- Job: carries the gripper on the last axis of a robot arm and turns with it.
- Datum: the output face of the gear unit behind it. The output is 62 mm across and stands 4 mm out of its housing.
- In that face: eight M4 threads, 11 deep, on a 46 mm circle from 22.5°; an O-ring of 32 mm bore; a hole for a 4 mm locating pin, 25 mm from the axis at 270°.
- A fixed ring surrounds the output: bore 74.2, outside 98, ending 0.5 mm below the datum. No contact allowed.
- Tool face: 12 mm ahead of the datum, to ISO 9409-1-50-4-M6, with 63 h8 spigot, 31.5 H7 recess, M6 threads at 45° and 6 H7 pin hole at 90°.
- The fixed wrist has a zero mark at 90°, which needs a partner.
- Peak loads: 130 N m bending, 56 N m twist.
- Grease behind must stay in. Tools are changed often.
- 800 a year.

Frequent tool changes wear threads, so I choose heat-treated 42CrMo4 rather than aluminium and let the M6 threads run the full 12 mm. The part is round, so it is turned from bar, then drilled, tapped and reamed; the notch in its rim is milled, and the whole is blackened.

A 3 mm skirt, bored 62.04, centres it on the output. At 72 mm outside, the skirt clears the fixed ring by 1.1 mm all round. The disc above it is 98 across, to match the ring, and 6 thick. Its closed middle sits on the O-ring and keeps the grease in.

Eight M4 screws sit in 7.6 mm counterbores, 5 deep, so their 4 mm heads stay below the tool face. At 56 N m each carries 56/0.023/8 = 304 N sideways, which friction between the clamped faces can hold. The locating-pin hole goes right through at 270°, opposite the tool's pin hole. A 4 mm notch in the rim at 90° is the zero mark.

The part in CadQuery (millimetres):

```python
"""Tool flange. Z points to the tool; the datum, the gear unit's output face, lies at z = 19."""

import math
import cadquery as cq

WRIST_LENGTH = 125
SLIP, PRESS = 0.04, 0.02  # play of a pilot, added to the bore; interference of a pressed pin, taken off its hole
DRILL_POINT = 140


def polar(r, angle):
    return r * math.cos(math.radians(angle)), r * math.sin(math.radians(angle))


def ring(pcd, count, start=0.0):
    return [polar(pcd / 2, start + 360 * k / count) for k in range(count)]


NOTCH_WIDTH, NOTCH_RUN = 4, 14


def point_of(d):
    return d / 2 / math.tan(math.radians(DRILL_POINT / 2))


# strain wave reducer: output pilot, face, screws and dowel
OUT_D, OUT_Z = 62, 19
OUT_HOLES = ring(46, 8, 22.5)
DOWEL, OUT_DOWEL = 4, (0, -25)
NOSE_R = 49
SW6_SEAT = 94
MARK_6_ROOT = NOSE_R - 2.5
EDGE = 0.5  # chamfer of turned edges

FLANGE_FACE, FLANGE_SEAT = WRIST_LENGTH - SW6_SEAT, 26
SPIGOT, RECESS, PILOT_HEIGHT, TOOL_PIN = 63, 31.5, 6, (6, (0, 25))  # ISO 9409-1-50-4-M6: h8, H7 and H7
SHOULDER = FLANGE_FACE - PILOT_HEIGHT
TOOL_FACE = cq.Workplane("XY", origin=(0, 0, FLANGE_FACE))

low = OUT_Z - 3
collar_r, spigot_r = 72 / 2, SPIGOT / 2
pilot_r, recess_r = (OUT_D + SLIP) / 2, RECESS / 2

piece = (
    cq.Workplane("XZ")
    .polyline([
        # outside, upwards
        (collar_r - EDGE, low), (collar_r, low + EDGE), (collar_r, OUT_Z),
        (NOSE_R - EDGE, OUT_Z), (NOSE_R, OUT_Z + EDGE), (NOSE_R, SHOULDER - EDGE), (NOSE_R - EDGE, SHOULDER),
        (spigot_r, SHOULDER), (spigot_r, FLANGE_FACE - EDGE), (spigot_r - EDGE, FLANGE_FACE),
        # inside, downwards
        (recess_r + EDGE, FLANGE_FACE), (recess_r, FLANGE_FACE - EDGE), (recess_r, SHOULDER),
        (0, SHOULDER), (0, OUT_Z),
        (pilot_r, OUT_Z), (pilot_r, low + EDGE), (pilot_r + EDGE, low),
    ])
    .close()
    .revolve(360, (0, 0, 0), (0, 1, 0))
)

# counterbores and screw holes
piece = piece.copyWorkplane(TOOL_FACE).pushPoints(OUT_HOLES).cboreHole(4.5, 7.6, FLANGE_FACE - FLANGE_SEAT)

# tool screws
piece = piece.copyWorkplane(TOOL_FACE).pushPoints(ring(50, 4, 45)).hole(6)

# dowel hole
piece = piece.copyWorkplane(TOOL_FACE).pushPoints([OUT_DOWEL]).hole(DOWEL - PRESS)

# pin hole, drilled and then reamed
pin_d, (pin_x, pin_y) = TOOL_PIN
core, deep = pin_d - 0.2, PILOT_HEIGHT + 0.6
pin_hole = (
    cq.Workplane("XZ", origin=(pin_x, pin_y, FLANGE_FACE))
    .polyline([
        (0, -deep - point_of(core)), (core / 2, -deep), (core / 2, -PILOT_HEIGHT),
        (pin_d / 2, -PILOT_HEIGHT), (pin_d / 2, 0), (0, 0),
    ])
    .close()
    .revolve(360, (0, 0, 0), (0, 1, 0))
)
piece = piece.cut(pin_hole)

# zero mark of axis 6
inner, outer = MARK_6_ROOT, MARK_6_ROOT + NOTCH_RUN + NOTCH_WIDTH / 2
notch = (
    cq.Workplane("XY", origin=(0, 0, SHOULDER + 1))
    .center(0, (inner + outer) / 2)
    .slot2D(outer - inner, NOTCH_WIDTH, 90)
    .extrude(-8)
)

result = piece.cut(notch)
```
